Design the plug that closes the rear end of a 50 mm air cylinder and stops its piston. Measured inward from the inner face of a 52 x 2 retaining ring, the housing's 52 mm seat runs for 0.45 mm and then narrows to the 50 mm bore at 30 degrees to the axis; a 4 mm air hole opens into the bore, centred at 7.35 mm, and must stay free. The housing ends 4.15 mm outward of the same datum, and the ring's lugs reach in to a radius of 20.8 mm. A 47 x 1.5 O-ring seals the joint at up to 1.5 MPa. A flat urethane ring, 39 mm outside and 29 mm inside, strikes the cover at the end of each return stroke, with up to 6.5 kN. 3,000 are needed a year.

The cover has to seal, centre itself and take blows, all within a few millimetres. It is turned from 6061-T6 bar. The inner face, rim and O-ring groove are cut in one chucking, so they run true, and the outside is painted.

The 51.9 mm rim carries the same 30 degree cone as its seat, so ring and cone trap it without screws. The 49.9 mm plug ends 5.35 mm from the ring, just at the edge of the air hole. As a plain disc of that thickness it sees about 1.24 x 1.5 x 25² / 5.35² = 41 MPa at proof pressure, and an estimated 75 MPa under the hardest blow.

The groove is 47.6 mm across and 2 mm wide, which squeezes the cord by 20 %. The inner face is flat for the urethane ring. Outside, a 31 mm boss stands 3.2 mm high; it stays 0.95 mm inside the housing and clear of the ring's lugs.

CAD program (FreeCAD, mm):

```python
"""Rear cover. z = 0 bears on the retaining ring; the boss points to -z, and the flat inner face stops the piston."""

from math import radians, tan

import FreeCAD as App
import Part
from FreeCAD import Vector

DEBURR = 0.2
EDGE = 0.3  # edge break and small lead-in
SEAL_LEAD_ANGLE = 30
BORE = 50
SEAT_D, SEAT_DEPTH = 52, 4.6  # depth to the start of the cone
RING_LAND = 2
RING_GROOVE_W = 2.15
RING_BACK = RING_LAND + RING_GROOVE_W
RIM_D, PLUG_D, RIM_T = SEAT_D - 0.1, BORE - 0.1, 5.35  # the rim rests on the seat's cone, and its plug enters the bore
O_GROOVE_D, O_GROOVE_W = 47.6, 2  # squeezes the cord by 20 %
O_GROOVE_LAND = 0.8  # on the pressure side
COVER_BOSS_D, COVER_BOSS_H, COVER_BOSS_TAPER, BOSS_FILLET = 31, 3.2, 0.6, 1.5


def seal_lead(rise):
    """Length of a lead-in that a seal passes."""
    return rise / tan(radians(SEAL_LEAD_ANGLE))


def cone_depth(d):
    """Depth under the body's end face at which a cover seat's cone has this diameter."""
    return SEAT_DEPTH + seal_lead((SEAT_D - d) / 2)


def section(*corners):
    """Half section about z, from (diameter, z) corners."""
    points = [Vector(d / 2, 0, z) for d, z in corners]
    return Part.Face(Part.makePolygon(points + points[:1]))


def band(inner, outer, z, width):
    """Half section of a plain ring or groove."""
    return section((inner, z), (outer, z), (outer, z + width), (inner, z + width))


def rims(shape, *places):
    """The round edges at these (diameter, z) places."""
    return [edge for edge in shape.Edges if isinstance(edge.Curve, Part.Circle)
            and any(abs(2 * edge.Curve.Radius - d) + abs(edge.Curve.Center.z - z) < 0.001 for d, z in places)]


def rim_corners():
    """The cover's rim, as (diameter, distance from the retaining ring): land, seating cone and plug."""
    return [(RIM_D - 2 * DEBURR, 0), (RIM_D, DEBURR), *((d, cone_depth(d) - RING_BACK) for d in (RIM_D, PLUG_D)),
            (PLUG_D, RIM_T - EDGE), (PLUG_D - 2 * EDGE, RIM_T)]


cover = section((0, -COVER_BOSS_H), (COVER_BOSS_D, -COVER_BOSS_H), (COVER_BOSS_D + 2 * COVER_BOSS_TAPER, 0),
                *rim_corners(), (0, RIM_T)).revolve(Vector(0, 0, 0), Vector(0, 0, 1), 360)
cover = cover.makeFillet(BOSS_FILLET, rims(cover, (COVER_BOSS_D + 2 * COVER_BOSS_TAPER, 0)))
cover = cover.makeChamfer(EDGE, rims(cover, (COVER_BOSS_D, -COVER_BOSS_H)))
groove = band(O_GROOVE_D, SEAT_D, RIM_T - O_GROOVE_LAND - O_GROOVE_W, O_GROOVE_W)
cover = cover.cut(groove.revolve(Vector(0, 0, 0), Vector(0, 0, 1), 360))

result = cover
Part.show(result)
```
